This panel covers the left rear quarter of a robot's round torso, outside radius 217. Left is as one faces the robot's front. Angles run from the front to the left, heights from the floor.

It fixes to two frame rings of radius 213.9, with M3 threads at 87° and 153°, heights 376 and 1,112. It meets the front panel 28 mm ahead of the axis, its opposite number at the back centre line, the base at height 270 (radius 263) and the shoulder cap at 1,139.

It must leave room for:
- half of a turning lamp flap at 180°, 155 wide, heights 418 to 1,067
- a filter drawer front at 120°, 137 wide, 421 to 492
- a fan outlet at 120°, height 568, 120 square with a round collar of 115 bore, 75 m³/h
- a handle foot at 111°, height 1,112, 58 × 25
- a 22 mm push button at 147°, height 1,020.

A radar looks out through it at 135°. Two upright aluminium angles, 10 × 20 × 1.5, are taped behind it at 87° and 153°, heights 392 to 1,106, to stiffen it. Wiped with peroxide; 300 a year.

Radar must pass and the shape flares at the foot, so metal is out. I vacuum form 3 mm white ABS; a steel mould for a piece 869 mm tall would not pay at 300 a year. The openings face different ways, so it is routed in several positions.

Each opening follows its neighbour. The lamp bay is cut for a 163 mm width, 4 mm clear of the flap at each side and 2 mm at top and bottom. The hatch is 140 × 76, with 1 mm under the drawer and 4 mm above it for a fingernail. The handle foot gets 1.5 mm on all four sides and 0.5 mm at its square corners, where the opening has a 4 mm radius, so the handle never loads the panel.

The outlet is thirteen slots of 100 × 4 mm. They keep fingers from the fan, and the 4,700 mm² of them within the fan's round collar pass 75 m³/h at about 4.4 m/s. Four countersunk M3 screws hold the panel to the rings, and the button has a standard 22.3 mm hole.

The part in FreeCAD (millimetres):

```python
"""Left rear panel. The front is -y and z = 0 is the floor.

Bearings count positive to the right, seen from the front, so this panel's are negative:
it is the right rear panel's mirror image, with the button's hole added.
"""

import math
import FreeCAD as App
import Part
from FreeCAD import Vector

CLEAR = {3: 3.4, 4: 4.5, 5: 5.5, 6: 6.6, 8: 9}  # ISO 273 medium
SINK = {3: 6.72, 5: 11.2}  # countersinks for ISO 10642
LEAD_IN = 0.5
WALL = 3  # of every formed cover
BASE_R = 270
SLOT_Z = (270, 299)  # the first is the top of the base
TORSO_R = 217
SEAM_Z = 1139
TORSO_LINE = [(272, 256), (TORSO_R, 358, 120), (TORSO_R, SEAM_Z + 14)]
SEAM_Y, SEAM_GAP = -28, 0.3  # front panel to rear panels
BAYS, DUCTS = (60, -60, 180), (120, -120)
BAY_W = 163
BAY_Z = (416, 1069)
BAY_CORNER = 4
VENT_W, VENT_SLOT, VENT_PITCH, VENT_SLOTS, VENT_Z = 100, 4, 8, 13, 568
HATCH_W, HATCH_Z = 140, (420, 496)
BUTTON_HOLE = 22.3
RIB_OFF = 27
PANEL_SCREWS = (BAYS[0] + RIB_OFF, BAYS[2] - RIB_OFF)
RELEASE_AT = (-147, 1020)  # brake release button, under the handle: bearing, height
HANDLE_Z = 1112
HANDLE_BAR = (10, 25)
HANDLE_BEARING = 111
HANDLE_FOOT = (58, 14)
FOOT_GAP = 1.5
RING_T = 8
LOWER_RING_Z = 372


def radial(bearing, radius, z):
    """A place on an upright round wall: its z points outward and its y upward."""
    turn = App.Placement(Vector(), App.Rotation(Vector(0, 0, 1), bearing))
    return turn * App.Placement(Vector(0, -radius, z), App.Rotation(Vector(1, 0, 0), 90))


def wall(line, thickness):
    """The section of a wall that lies to the left of a line."""
    (x0, z0), (x1, z1, corner), (x2, z2) = line
    lean = math.atan2(x0 - x1, z1 - z0)
    centre_x, centre_z = x1 + corner, z1 + corner * math.tan(lean / 2)

    def side(gap):
        """The foot, the three points of the bend and the top, at this gap from the line."""
        r = corner + gap
        foot = Vector(-(x0 - gap * math.cos(lean)), 0, z0 - gap * math.sin(lean))
        bend = [Vector(-(centre_x - r * math.cos(a)), 0, centre_z - r * math.sin(a)) for a in (lean, lean / 2, 0)]
        return foot, bend, Vector(-(x2 - gap), 0, z2)

    foot, bend, top = side(0)
    inner_foot, inner_bend, inner_top = side(thickness)
    edges = [
        Part.LineSegment(foot, bend[0]),
        Part.Arc(*bend),
        Part.LineSegment(bend[2], top),
        Part.LineSegment(top, inner_top),
        Part.LineSegment(inner_top, inner_bend[2]),
        Part.Arc(*inner_bend[::-1]),
        Part.LineSegment(inner_bend[0], inner_foot),
        Part.LineSegment(inner_foot, foot),
    ]
    return Part.Face(Part.Wire([e.toShape() for e in edges]))


def countersunk(places, size, depth):
    rim, hole = SINK[size] / 2, CLEAR[size] / 2
    cutter = Part.makeCylinder(hole, depth + hole - rim, Vector(0, 0, -depth)).fuse(
        Part.makeCone(hole, rim + 2, rim + 2 - hole, Vector(0, 0, hole - rim))
    )
    return [cutter.transformed(place.toMatrix()) for place in places]


def window(bearing, width, heights, corner):
    """An opening straight out through a round cover."""
    height = heights[1] - heights[0]
    opening = Part.makeBox(width, height, BASE_R, Vector(-width / 2, -height / 2, 0))
    opening = opening.makeFillet(corner, [e for e in opening.Edges if abs(e.Length - BASE_R) < 1e-6])
    return opening.transformed(radial(bearing, TORSO_R / 2, sum(heights) / 2).toMatrix())


def vents(bearing):
    x, r = (VENT_W - VENT_SLOT) / 2, VENT_SLOT / 2
    edges = [
        Part.LineSegment(Vector(-x, -r, 0), Vector(x, -r, 0)),
        Part.Arc(Vector(x, -r, 0), Vector(x + r, 0, 0), Vector(x, r, 0)),
        Part.LineSegment(Vector(x, r, 0), Vector(-x, r, 0)),
        Part.Arc(Vector(-x, r, 0), Vector(-x - r, 0, 0), Vector(-x, -r, 0)),
    ]
    slot = Part.Face(Part.Wire([e.toShape() for e in edges])).extrude(Vector(0, 0, BASE_R))
    heights = [VENT_Z + (i - (VENT_SLOTS - 1) / 2) * VENT_PITCH for i in range(VENT_SLOTS)]
    return [slot.transformed(radial(bearing, 120, z).toMatrix()) for z in heights]


def foot_window():
    """Width and heights of the opening round a handle's foot."""
    return HANDLE_FOOT[0] + 2 * FOOT_GAP, [HANDLE_Z + k * (HANDLE_BAR[1] / 2 + FOOT_GAP) for k in (-1, 1)]


def release_place():
    return radial(RELEASE_AT[0], TORSO_R, RELEASE_AT[1])


def ring_screw_places(bearings):
    return [radial(a, r, z) for a in bearings for r, z in ((TORSO_R + 0.3, LOWER_RING_Z + RING_T / 2), (TORSO_R, HANDLE_Z))]


def rear_screw_places(side):
    return ring_screw_places([side * a for a in PANEL_SCREWS])


def make_right_rear_panel():
    panel = wall(TORSO_LINE, WALL).revolve(Vector(), Vector(0, 0, 1), 360)
    low = SLOT_Z[0] + LEAD_IN
    quarter = Part.makeBox(2 * BASE_R, 2 * BASE_R, SEAM_Z - low, Vector(SEAM_GAP / 2, SEAM_Y + SEAM_GAP, low))
    panel = panel.common(quarter)
    openings = [
        window(BAYS[2], BAY_W, BAY_Z, BAY_CORNER),
        window(DUCTS[0], HATCH_W, HATCH_Z, BAY_CORNER),
        *vents(DUCTS[0]),
        window(HANDLE_BEARING, *foot_window(), BAY_CORNER),
        *countersunk(rear_screw_places(1), 3, WALL + 1),
    ]
    return panel.cut(openings)


panel = make_right_rear_panel().mirror(Vector(), Vector(1, 0, 0))
button_hole = Part.makeCylinder(BUTTON_HOLE / 2, WALL + 4, Vector(0, 0, -WALL - 2))
panel = panel.cut(button_hole.transformed(release_place().toMatrix()))

result = panel
Part.show(result)
```
